- Joins an electric motor to a worm gearbox, closes the oil space and holds a shaft seal.
- Datum: the gearbox's front face, on the worm's axis. Distances run toward the motor.
- Gearbox: 62 mm bore; a bearing in it ends at −8 mm and needs 0.5 mm of float. Four M6 threads, 12 mm deep, on a 56 mm square.
- Worm: 35 mm journal, ending at 20 mm; 2,850 rpm, oil behind. Seal size 35 × 52 × 8.
- Motor: face at 26 mm, with a 95 mm spigot 3 mm long. Four M8 studs on a 96 mm square reach back to 9.5 mm and take nuts.
- Motor mass 6 kg, centred about 95 mm out; shocks of 5 g; 7.2 N m.
- A moving track passes 69 mm from the axis.
- Outdoors. The motor must come off for service.
- 1,000 a year.

The part is a bell: a narrow neck on the gearbox and a wide flange for the motor. A shock of 5 g bends the joint with 6 × 9.81 × 5 × 0.095 = 28 N m, which is light work for A356. Gravity die casting gives the drafted cone and ribs at 1,000 a year, and the fits are turned.

A 62 mm spigot with an O-ring groove enters the gearbox and stops 0.5 mm short of the bearing. The 52 mm seal bore runs through it and the bell's floor.

The M6 screws stand on the bell's floor, 10 mm from the datum. Their heads end well below the motor's spigot, and the motor covers them.

The motor flange is 8 mm thick, with its back 18 mm from the gearbox, so the M8 nuts go on from the side. Its outline is a 120 mm square with round cheeks of 64 mm radius, which clear the track by 5 mm. Shallow notches in two edges let a lever part the motor from the flange.

The part in build123d (millimetres):

```python
"""Input flange. z runs along the worm's axis toward the motor; the gearbox's front face is at z = 72."""

import math
from build123d import *

DRAFT = 1.5  # degrees, on castings
SLIP = 0.03  # taken off a shaft or spigot that is pushed in by hand
FLOAT = 0.5  # each side of a bearing that follows its shaft
LEAD_IN = 0.5
CLEAR = {3: 3.2, 4: 4.5, 5: 5.5, 6: 6.6, 8: 9, 10: 11}  # holes for screws
BOX_Y = 72
INPUT_BEARING, INPUT_SEAL, INPUT_SHOULDER = (35, 62, 14), (35, 52, 8), 50  # 6007
NECK_SCREW, BELL_FLOOR = 28, 82
FLANGE_Y, FLANGE_SIDE, FLANGE_R, FLANGE_STUD = 90, 120, 64, 48
MOTOR_Y = 98
MOTOR_SPIGOT = 95  # IEC 90 B14 spigot


def section(points):
    """Half the section of a round piece, as (radius, z)."""
    with BuildSketch(Plane.XZ) as half:
        Polygon(*points, align=None)
    return half.sketch


def mouth(r, z, way):
    """The lead-in of a bore that runs this way from z."""
    return [(r + LEAD_IN, z), (r, z + way * LEAD_IN)]


def corners(x, y):
    return [(x, y), (-x, y), (-x, -y), (x, -y)]


def lean(height, degrees=DRAFT):
    return abs(height) * math.tan(math.radians(degrees))


def boss(radius, foot, top, degrees=DRAFT, stock=0):
    """A drafted boss along z, with this radius at its top."""
    return Solid.make_cone(radius + lean(top - foot, degrees), radius - lean(stock, degrees), abs(top - foot) + stock, Plane((0, 0, foot), z_dir=(0, 0, top - foot)))


O_RING_GROOVE = (1.6, 2.65)  # depth and width for a 2 mm cord


def spigot(r, start, end):
    """A spigot from its tip at start to its root at end, with a lead-in and an O-ring's groove."""
    deep, wide = O_RING_GROOVE
    middle = (start + end) / 2
    return [(r - 0.5, start), (r, start + 1), (r, middle - wide / 2), (r - deep, middle - wide / 2), (r - deep, middle + wide / 2), (r, middle + wide / 2), (r, end)]


def flange_outline(foot, top):
    """The square, round-cheeked plate that motor and gearbox share."""
    with BuildPart() as plate:
        with BuildSketch(Plane.XY.offset(foot)):
            RectangleRounded(FLANGE_SIDE, FLANGE_SIDE, FLANGE_SIDE / 2 - FLANGE_STUD)
        extrude(amount=top - foot, taper=DRAFT)
        add(boss(FLANGE_R - lean(top - foot), foot, top))
    return plate.part


NECK_SPIGOT = spigot(INPUT_BEARING[1] / 2 - SLIP / 2, INPUT_SHOULDER + INPUT_BEARING[2] + FLOAT, BOX_Y)
BELL = [*mouth(MOTOR_SPIGOT / 2, MOTOR_Y, -1), (MOTOR_SPIGOT / 2, BELL_FLOOR + 4), (45.5, BELL_FLOOR), (INPUT_SEAL[1] / 2 + 0.5, BELL_FLOOR),
        (INPUT_SEAL[1] / 2, BELL_FLOOR - 1), (INPUT_SEAL[1] / 2, NECK_SPIGOT[0][1])]


def bell_rib(reach, back, foot):
    """A rib along x, right across the bell's back, drafted toward the gearbox."""
    with BuildPart() as rib:
        with BuildSketch(Plane.XY.offset(FLANGE_Y + 1)):
            Rectangle(2 * reach, 4)
        extrude(amount=foot - FLANGE_Y - 1, taper=DRAFT)
        with BuildSketch(Plane.XZ):
            Polygon((0, FLANGE_Y + 1), (reach, FLANGE_Y + 1), (reach, FLANGE_Y - 2), (back, foot), (0, foot), align=None)
            mirror(about=Plane.YZ)
        extrude(amount=3, both=True, mode=Mode.INTERSECT)
    return rib.part


def lever_notches():
    """To lever the motor off."""
    with BuildPart() as notches:
        with BuildSketch(Plane.XY.offset(MOTOR_Y - 2.5)):
            with GridLocations(22, 2 * FLANGE_R, 3, 2):
                Rectangle(14, 14)
        extrude(amount=6, taper=-3)
    return notches.part


def bell_outside(stock=0):
    with BuildPart() as bell:
        add(flange_outline(MOTOR_Y, FLANGE_Y))
        if stock:
            add(flange_outline(MOTOR_Y, MOTOR_Y + stock))
        revolve(section([(0, BOX_Y - stock), (42 - stock, BOX_Y - stock), (58, FLANGE_Y - 1), (58.1, FLANGE_Y), (0, FLANGE_Y)]), Axis.Z)
        with Locations(*corners(NECK_SCREW, NECK_SCREW)):
            add(boss(6.5, FLANGE_Y, BOX_Y, stock=stock))
        with Locations((0, -35), (0, 35)):
            add(bell_rib(FLANGE_SIDE / 2 - 1, 34, BOX_Y + 1))
        add(bell_rib(FLANGE_R - 3, 48, BOX_Y + 6), rotation=(0, 0, 90))
        add(lever_notches(), mode=Mode.SUBTRACT)
    return bell.part


with BuildPart() as flange:
    add(bell_outside())
    revolve(section([(0, NECK_SPIGOT[0][1]), *NECK_SPIGOT, (0, BOX_Y)]), Axis.Z)
    revolve(section([(0, MOTOR_Y), *BELL, (0, NECK_SPIGOT[0][1])]), Axis.Z, mode=Mode.SUBTRACT)
    with Locations(*corners(NECK_SCREW, NECK_SCREW)):
        Hole(CLEAR[6] / 2)
    with Locations(*corners(FLANGE_STUD, FLANGE_STUD)):
        Hole(CLEAR[8] / 2)

result = flange.part
```
